On a curved conveyor the belt leans on the inside of the bend and tries to climb. This part carries, guides and holds down its inner edge round 90°. Radii are from the curve's centre, heights from the deck.

- Belt: 13 thick, sliding at 0, inner edge at 672.6. It turns right, and arrives with up to 2.2 of side play.
- Side load: 0.75 N per mm of arc.
- Bars of 20 with 14 necks in 12.4 grooves, axes at -25, at radius 695: 17.25, 35.75, 45, 54.25 and 72.75°, and in wider grooves 50 outside the arc.
- Posts on those bars, except at 45°, have faces at radius 662.7, with 3 mm weld fillets at their feet.
- A guide rail covers everything above 22.5.
- Neighbouring supports come within 119 of the arc's ends at 60 °C.
- Removed by hand, without tools. 60 a year.

The part is a channel round the belt's edge, standing on a 12 mm foot in the bars' grooves. UHMW-PE takes the rubbing. It is routed from both faces of a nested blank, with a T-slot cutter under the lip. The slots run sideways through the foot, so they are milled from its side with an angle head.

The wall stands 0.2 mm from the belt's edge, and a 7 mm lip covers 8 mm of the belt with 2 mm of headroom. Round the arc the side load first brings the foot against the grooves' flanks, 0.2 mm away. The belt pushes 23 mm above them, so the track then tips by half a degree until its top meets the posts, 0.5 mm behind it, and they take about 60% of the load. Even with no help from the posts, 400 mm of arc on one bar, 300 N, presses the 30 mm² of foot above its neck with 10 MPa, half of UHMW-PE's yield. Between the bars the 38 mm wide ledge bends by less than 1 mm. At the ends, where the grooves are wider and the back tapers, the track gives up to 1.6 mm before the posts stop it. A 5 mm chamfer underneath clears the weld fillets.

At both ends the lip opens by 12 mm over 90 mm and the wall by 3.4 mm over the last 25.5 mm, so an off-centre belt is led in and under.

L-shaped slots hook the foot under the necks when the track is pushed along the travel, and the belt's drag keeps it hooked. The slot at 45° snaps on and holds the middle, so the track grows equally both ways.

CAD program (OpenSCAD, mm):

```openscad
// Carry track inner.

$fn = 96;
eps = 0.01;

CURVE_R = 825;  // belt centre line; its inner edge is at 2.2 belt widths
CURVE_ANGLE = 90;
CURVE_LEAD = 105;  // straight at each end of the curve section
HALF_W = 175;  // centre line to the outer face of a side
BELT_W = 304.8;
BELT_T = 13;
SHEET_T = 2.7;
SPACER_D = 20;  // the bars that carry the track
SPACER_LEN = 2 * (HALF_W - SHEET_T);
SPACER_Z = -25;
CURVE_SPACERS = [for (k = [-1.5, -0.5, 0.5, 1.5]) CURVE_ANGLE / 2 + k * 18.5];
LEAD_X = 50;  // from the arc's end to the spacer in each lead
NECK_D = 14;  // the spacers' necks, which seat the track's foot
CURVE_POST_T = 10;
WELD_RELIEF = 5;  // clears the fillets at the posts' feet
STRIP_W = 12;
STRIP_H = 38;
STRIP_Y = 130;
SEAT_PLAY = 0.4;
LEAD_IN = 3;
SEAT_Z = SPACER_Z + NECK_D / 2;  // floor of an upper spacer's groove
BAYONET_H = NECK_D + SEAT_PLAY;
TOE_REACH = 8;  // the toes reach past the middle of the spacers, hot or cold
CATCH_D = 14.5;
CATCH_THROAT = NECK_D - 0.3;  // the toe at 45 degrees springs over its spacer, under a push of about 60 N
TRACK_LEAD = CURVE_LEAD + 8;  // the carry tracks close the gap under the curve's rails from end to end
TRACK_GROWTH = 6;
TRACK_ROOM = NECK_D / 2 + TRACK_GROWTH;
TRACK_SLOT_LEN = 56;
TRACK_PLAY = 0.5;  // to the posts
TRACK_TAPER = 2.5;  // and more toward a carry track's ends
TRACK_BACK = SPACER_LEN / 2 - CURVE_POST_T - TRACK_PLAY;
LIP_Y = 144;  // the tracks' lips hold down 8 of each edge of the belt
LIP_T = 7;
FLARE_LEN = 90;
FLARE_Y = 156;  // wall and lip start 1.4 clear of a belt that arrives 2.2 off centre
LIP_BEVEL_D = 16;
LIP_BEVEL_RUN = [1 / 3, 4 / 3];  // lead-in under the lip, in lengths of the flare
LEDGE_BEVEL_Y = 150.5;
LEDGE_BEVEL_OUT = 1;  // the ledge's lead-in ends beside the wall in a cone, whose axis stands off the track's end
TRACK_WALL = BELT_W / 2 + 0.2;  // the belt bears on the inner wall
BELT_ROOM = BELT_T + 2;
TRACK_TOP = BELT_ROOM + LIP_T;

UPPER_STATIONS = [[0, -LEAD_X], for (a = CURVE_SPACERS) [a, 0], [CURVE_ANGLE, LEAD_X]];

LEDGE_UNDER = SPACER_Z + SPACER_D / 2;  // from a track's running face to the top of the spacers
FOOT_YS = [STRIP_Y - STRIP_W / 2, STRIP_Y + STRIP_W / 2];  // the flanks of a track's foot
FLARE_ANGLE = atan2(FLARE_Y - LIP_Y, FLARE_LEN);

// Cuts a side view (x along the carry run, z) across the track at a station.
module radial(angle, run = 0) {
    rotate([0, 0, -angle])
        translate([run, CURVE_R, 0])
            rotate([90, 0, 0])
                linear_extrude(2 * HALF_W, center = true)
                    children();
}

// Both ends of the track: x runs back from the end, y from the centre line toward the curve's centre.
module at_ends() {
    for (m = [0, 1])
        mirror([m, -m, 0])
            translate([-TRACK_LEAD, CURVE_R, 0])
                mirror([0, 1, 0])
                    children();
}

// A section (radius, z) carried round the curve, and along a lead at each end.
module round_curve(lead) {
    rotate_extrude(angle = CURVE_ANGLE, $fn = 720)
        children();
    rotate([90, 0, 0])
        linear_extrude(lead)
            children();
    rotate([0, 0, CURVE_ANGLE])
        translate([0, lead, 0])
            rotate([90, 0, 0])
                linear_extrude(lead)
                    children();
}

// An L-shaped slot about a spacer. The track is dropped on and pushed along the travel;
// the belt's drag keeps its toe under the spacer.
module bayonet(back, front, height = BAYONET_H) {
    translate([TOE_REACH, SEAT_Z - STRIP_H])
        square([front - TOE_REACH, STRIP_H]);
    translate([-back, SEAT_Z - height])
        square([front + back, height]);
}

// The slot that locates the track: a narrow throat, and a round seat behind it that takes the belt's drag.
module catch(front) {
    bayonet(0, front, CATCH_THROAT);
    translate([0, SPACER_Z])
        circle(d = CATCH_D);
}

// A channel round the belt's edge, on a foot in the spacers' grooves.
module track_section() {
    points = [
        [FOOT_YS[0], -STRIP_H],
        [FOOT_YS[1], -STRIP_H],
        [FOOT_YS[1], LEDGE_UNDER],
        [TRACK_BACK - WELD_RELIEF, LEDGE_UNDER],
        [TRACK_BACK, LEDGE_UNDER + WELD_RELIEF],
        [TRACK_BACK, TRACK_TOP],
        [LIP_Y, TRACK_TOP],
        [LIP_Y, BELT_ROOM],
        [TRACK_WALL, BELT_ROOM],
        [TRACK_WALL, 0],
        [FOOT_YS[0], 0]
    ];
    polygon([for (p = points) [CURVE_R - p[0], p[1]]]);
}

// Lead-in of the ledge.
module ledge_bevel() {
    hull()
        for (y = [0, LEDGE_BEVEL_Y])
            translate([-LEDGE_BEVEL_OUT, y, -LEAD_IN - LEDGE_BEVEL_OUT / 2])
                cylinder(h = LEAD_IN + LEDGE_BEVEL_OUT / 2 + eps,
                         r1 = LEDGE_BEVEL_OUT / 2,
                         r2 = LEAD_IN + LEDGE_BEVEL_OUT + eps);
}

// Wall and lip are flared at both ends, to steer the belt's edge in and under.
module flare() {
    linear_extrude(STRIP_H)
        polygon([
            [-eps, 0],
            [-eps, FLARE_Y],
            [0, FLARE_Y],
            [2 * FLARE_LEN, 2 * LIP_Y - FLARE_Y],
            [2 * FLARE_LEN, 0]
        ]);
}

// Lead-in under the lip, along the flare.
module lip_bevel() {
    translate([0, FLARE_Y, BELT_ROOM - eps])
        rotate([0, 0, -FLARE_ANGLE])
            hull()
                for (share = LIP_BEVEL_RUN)
                    translate([share * FLARE_LEN, LEAD_IN - LIP_BEVEL_D / 2, 0])
                        cylinder(h = LEAD_IN + 1 + eps,
                                 r1 = LIP_BEVEL_D / 2 + eps,
                                 r2 = LIP_BEVEL_D / 2 - LEAD_IN - 1);
}

// Tapers the back of a lead away from the posts.
module back_taper() {
    linear_extrude(2 * STRIP_H, center = true)
        polygon([
            [-1, TRACK_BACK - TRACK_TAPER],
            [0, TRACK_BACK - TRACK_TAPER],
            [TRACK_LEAD, TRACK_BACK],
            [TRACK_LEAD, TRACK_BACK + 1],
            [-1, TRACK_BACK + 1]
        ]);
}

// The track, its running face at z = 0, caught on one spacer and hooked under the others.
difference() {
    round_curve(TRACK_LEAD)
        track_section();

    at_ends() {
        ledge_bevel();
        flare();
        lip_bevel();
        back_taper();
    }

    radial(CURVE_ANGLE / 2)
        catch(TRACK_SLOT_LEN);
    for (s = UPPER_STATIONS)
        radial(s[0], s[1])
            bayonet(TRACK_ROOM, TRACK_SLOT_LEN - TRACK_ROOM);
}
```
